This is the fixed foot of a floor-mounted welding robot. Heights count from the site's floor plate, radii from the vertical waist axis.

- Floor: M16 threads on a 320 mm square.
- Waist reducer: its output sits at height 160, with a 130 pilot, six M12 threads on a 90 circle and an 8 mm dowel at radius 45. Screws and a central M6 grease inlet come from below.
- Turret: a skirt, 332 inside and 350 outside, turns above height 196.
- Two 26 mm cable bundles enter from the rear and roll in loops at radii 142 and 147, between heights 62 and 248. Two clips hold them to the channel's floor, on M6 threads at radius 119, 45 degrees to either side of the rear. A shelf under their upper runs stands on three posts, on M6 threads at radius 125, 20 degrees apart about the rear.
- A 6 mm grease tube enters with them and goes down through the channel's floor to the reducer's inlet.
- Connector box: vertical face 228 behind the axis, four M6 on 126 x 80, centred at height 100.
- Two stop buffers, M8 studs, at radius 205 and height 178, back to back with seats 36 apart. Each takes 5 kN from the waist drive. In an overrun at full speed the turret's stop peg bends, from about 14 kN, and the base must outlast it.
- Zero gauge: a 4 mm hole, 3 deep, in the drum's left side at height 182; its mate is in the turret.

The shoulder drive's peak torque, 1,029 N m, tips the base. Indoors, welding dust. We need 400 a year.

The base must be stiff, and its weight does no harm, so it is grey iron, sand cast with cores for the underside and the cable tunnel.

A hollow pedestal carries the reducer on a 25 mm plate. Round it runs an open channel for the two cable loops. At its weakest section, about 157 outside and 132 inside, the pedestal sees 1,029,000 / 190,000 = 5.4 MPa. Stiffness therefore sets the sizes. The channel's floor is 14 mm thick because the whole arm hangs on it, and eight 9 mm holes drain it; one of them also lets the grease tube through.

The drum ends at 194, 2 mm below the turning skirt. The foot is 370 mm square and relieved by 4 mm between its corners, so that it bears on four milled pads under the anchors and on a narrow strip at the end of the neck. Tipped over a corner, it loads one anchor with about 1,029 / 0.45 = 2.3 kN.

A lug on top of the rear neck backs both buffers. It must outlast the peg: 14 kN, 18 mm above a root of about 62 x 39, gives 252,000 / 15,700 = 16 MPa. The tunnel's 14 mm roof below it bends to both sides, with about 14,000 x 25 / 2 / 2,030 = 86 MPa. Grey iron breaks at about 200 MPa, so the peg gives first.

The model, in CadQuery:

```python
"""Base."""

import math
import cadquery as cq

STOCK, DRAFT, LEAD_IN, BLEND = 3, 1.2, 0.5, 3
PITCH = {3: 0.5, 4: 0.7, 5: 0.8, 6: 1, 8: 1.25, 10: 1.5, 12: 1.75, 16: 2}
CLEAR = {3: 3.4, 4: 4.5, 5: 5.5, 6: 6.6, 8: 9, 10: 11, 12: 13.5, 16: 18}
CORE = {3: 2.5, 4: 3.3, 5: 4.2, 6: 5, 8: 6.8, 10: 8.5, 12: 10.2, 16: 14}
DRILL_POINT = 0.3  # of the diameter, at 118 degrees
LINK_DOWEL = 8
GAUGE_HOLE = (4, 3)
BUFFER_D, BUFFER_M, BUFFER_STUD = 30, 8, 10
GEAR_OUTPUT, GEAR_OUT_CIRCLE, GEAR_OUT_M = 130, 90, 12
FOOT, FOOT_HEIGHT, FOOT_PAD, FOOT_RELIEF, ANCHOR_PITCH = 370, 30, 70, 4, 320
DRUM, DRUM_HEIGHT, CHANNEL_FLOOR = 342, 194, 62
CHANNEL_PLATE = 14  # the channel's floor carries the pedestal, and with it the whole arm
PEDESTAL_TOP, PEDESTAL_PLATE, PILOT = 160, 25, 4
NECK_END, NECK_WIDTH, NECK_HEIGHT = 228, 144, 160
STOP_RADIUS, STOP_WIDTH, STOP_HEIGHT = 205, 36, 178
LOOP_LOW = 142
LOOP_CLIP_ANGLE = 45
SHELF_POSTS, SHELF_POST_ANGLE = 125, 20
HARNESS = 26
CLIP_TAB = 10
CLIP_REACH = HARNESS / 2 + CLIP_TAB


def level(z, x=0):
    return cq.Workplane("XY", origin=(x, 0, z))


def drafted(x0, x1, width, radius, z, height, edge, draft=DRAFT):
    """A block with rounded corners, drawn up from z with draft and a rounded top."""
    face = cq.Sketch().rect(x1 - x0, width).vertices().fillet(radius)
    block = level(z, (x0 + x1) / 2).placeSketch(face).extrude(height, taper=draft)
    return block.faces(">Z").edges().fillet(edge)


def revolved(corners):
    """A body of revolution about z, through corners (radius, z) or (radius, z, fillet)."""
    points = [cq.Vector(c[0], c[1]) for c in corners]
    profile = cq.Workplane("XZ").moveTo(points[0].x, points[0].y)
    for k in range(1, len(corners)):
        here = points[k]
        if len(corners[k]) == 2:
            profile = profile.lineTo(here.x, here.y)
            continue
        radius = corners[k][2]
        back = (points[k - 1] - here).normalized()
        on = (points[(k + 1) % len(points)] - here).normalized()
        half = back.getAngle(on) / 2
        reach = radius / math.tan(half)
        crown = here + (back + on).normalized() * (radius / math.sin(half) - radius)
        start, end = here + back * reach, here + on * reach
        profile = profile.lineTo(start.x, start.y).threePointArc((crown.x, crown.y), (end.x, end.y))
    return profile.close().revolve(360, (0, 0, 0), (0, 1, 0))


def base_body():
    top, crown = DRUM_HEIGHT + STOCK, PEDESTAL_TOP + PILOT + STOCK
    foot = drafted(-FOOT / 2, FOOT / 2, FOOT, 22, -STOCK, FOOT_HEIGHT + STOCK, edge=4)
    drum = revolved([(0, 10), (DRUM / 2 + 5, 10), (DRUM / 2 + 4.5, FOOT_HEIGHT - 1), (DRUM / 2, FOOT_HEIGHT + 4, 6), (DRUM / 2 - 3, top), (0, top)])
    neck = drafted(140, NECK_END + STOCK + 2, NECK_WIDTH + 6, 6, -STOCK, NECK_HEIGHT + STOCK, edge=4)
    # Blend the neck into the drum and the top of the foot
    joint = cq.selectors.BoxSelector((150, -76, FOOT_HEIGHT - 0.5), (183, 76, NECK_HEIGHT + 1))
    body = foot.union(drum).union(neck).edges(joint).fillet(BLEND)
    stop_lug = drafted(STOP_RADIUS - 42, STOP_RADIUS + 20, STOP_WIDTH + 4, 6, NECK_HEIGHT - 6, STOP_HEIGHT - NECK_HEIGHT + 6 + BUFFER_D / 2, edge=3)
    # The harness winds in the channel round the pedestal
    channel = revolved([(0, crown), (76, crown, 4), (84, CHANNEL_FLOOR, 8), (158, CHANNEL_FLOOR, 8), (161, top + 1), (0, top + 1)])
    return body.union(stop_lug).cut(channel)


def base_room():
    """Under channel, pedestal and neck; it leaves four pads and a strip at the neck's end to stand on."""
    under, span = PEDESTAL_TOP - PEDESTAL_PLATE - STOCK, FOOT - 2 * FOOT_PAD
    ceiling = CHANNEL_FLOOR - CHANNEL_PLATE
    room = revolved([(0, -STOCK), (162, -STOCK), (160, ceiling, 8), (74, ceiling, 10), (66, under, 5), (0, under)])
    room = room.union(drafted(176, NECK_END - 10, 120, 8, -STOCK, CHANNEL_FLOOR - 2, edge=5, draft=2))
    x0, x1 = -FOOT / 2 - 12, NECK_END - 6
    room = room.union(level(-STOCK, (x0 + x1) / 2).rect(x1 - x0, span).extrude(STOCK + FOOT_RELIEF, taper=20))
    return room.union(level(-STOCK).rect(span, FOOT + 24).extrude(STOCK + FOOT_RELIEF, taper=20))


def tunnel_room():
    low, high = CHANNEL_FLOOR + 8, NECK_HEIGHT - 14
    return (
        cq.Workplane("YZ", origin=(132, 0, (low + high) / 2))
        .rect(104, high - low)
        .extrude(NECK_END - 92)
        .edges("|X")
        .fillet(10)
    )


def make_base():
    base = base_body().cut(base_room()).cut(tunnel_room())

    # drains
    base = base.cut(level(CHANNEL_FLOOR).polarArray(110, 22.5, 360, 8).circle(4.5).extrude(-CHANNEL_PLATE))
    # clips and posts of the shelf
    base = base.cut(level(CHANNEL_FLOOR).polarArray(LOOP_LOW - CLIP_REACH, -LOOP_CLIP_ANGLE, 2 * LOOP_CLIP_ANGLE, 2).circle(3).extrude(-CHANNEL_PLATE))
    base = base.cut(level(CHANNEL_FLOOR).polarArray(SHELF_POSTS, -SHELF_POST_ANGLE, 2 * SHELF_POST_ANGLE, 3).circle(3).extrude(-CHANNEL_PLATE))
    # pads
    base = base.cut(level(0, 20).rect(FOOT + 60, FOOT + 10).extrude(-STOCK - 2))

    # seat of the carrier screws
    inlet = PEDESTAL_TOP - PEDESTAL_PLATE
    base = base.cut(level(inlet - STOCK - 1).circle(58).extrude(STOCK + 1))
    # top of the drum
    base = base.cut(level(DRUM_HEIGHT).rect(DRUM, DRUM).extrude(STOCK + 2))
    # top of the pedestal
    rim = PEDESTAL_TOP + PILOT
    base = base.cut(level(rim).circle(82).extrude(STOCK + 1))
    # pilot of the carrier
    bore = GEAR_OUTPUT / 2
    base = base.cut(revolved([(0, rim), (bore + LEAD_IN, rim), (bore, rim - LEAD_IN), (bore, PEDESTAL_TOP), (0, PEDESTAL_TOP)]))
    # carrier screws
    base = base.cut(level(PEDESTAL_TOP).polarArray(GEAR_OUT_CIRCLE / 2, 30, 360, 6).circle(CLEAR[GEAR_OUT_M] / 2).extrude(-PEDESTAL_PLATE))
    # dowel
    base = base.cut(level(PEDESTAL_TOP, GEAR_OUT_CIRCLE / 2).circle(LINK_DOWEL / 2).extrude(-PEDESTAL_PLATE))
    # grease inlet
    base = base.cut(level(inlet).circle(3).extrude(9))
    # grease way
    base = base.cut(level(inlet).circle(CORE[6] / 2).extrude(PEDESTAL_PLATE))

    # seats of the anchors
    base = base.cut(level(FOOT_HEIGHT - 3).rarray(ANCHOR_PITCH, ANCHOR_PITCH, 2, 2).circle(18).extrude(4))
    # anchors
    base = base.cut(level(0).rarray(ANCHOR_PITCH, ANCHOR_PITCH, 2, 2).circle(CLEAR[16] / 2).extrude(FOOT_HEIGHT))

    # face of the neck
    base = base.cut(cq.Workplane("YZ", origin=(NECK_END, 0, NECK_HEIGHT / 2)).rect(NECK_WIDTH + 16, NECK_HEIGHT + 10).extrude(STOCK + 3))
    # connector box
    for diameter, depth in ((6, 14), (CORE[6], 14 + 2 * PITCH[6])):
        base = base.cut(cq.Workplane("YZ", origin=(NECK_END, 0, 100)).rarray(126, 80, 2, 2).circle(diameter / 2).extrude(-depth))

    # buffers and their seats
    thread = BUFFER_STUD + 1
    for side in (1, -1):
        place = cq.Plane(origin=(STOP_RADIUS, side * STOP_WIDTH / 2, STOP_HEIGHT), xDir=(1, 0, 0), normal=(0, side, 0))
        base = base.cut(cq.Workplane(place).circle(BUFFER_D / 2 + 1).extrude(3))
        base = base.cut(cq.Workplane(place).circle(BUFFER_M / 2).extrude(-thread))
        base = base.cut(cq.Workplane(place).circle(CORE[BUFFER_M] / 2).extrude(-thread - 2 * PITCH[BUFFER_M]))

    # At an axis's zero, a gauge with two pins drops into this hole and its mate on the next link
    diameter, depth = GAUGE_HOLE[0], GAUGE_HOLE[1] + 0.5
    zero_mark = (
        cq.Workplane("YZ", origin=(0, -169, 182))
        .polyline([(0, 0), (0, diameter / 2), (depth, diameter / 2), (depth + DRILL_POINT * diameter, 0)])
        .close()
        .revolve(360, (0, 0, 0), (1, 0, 0))
    )
    return base.cut(zero_mark)


result = make_base()
```
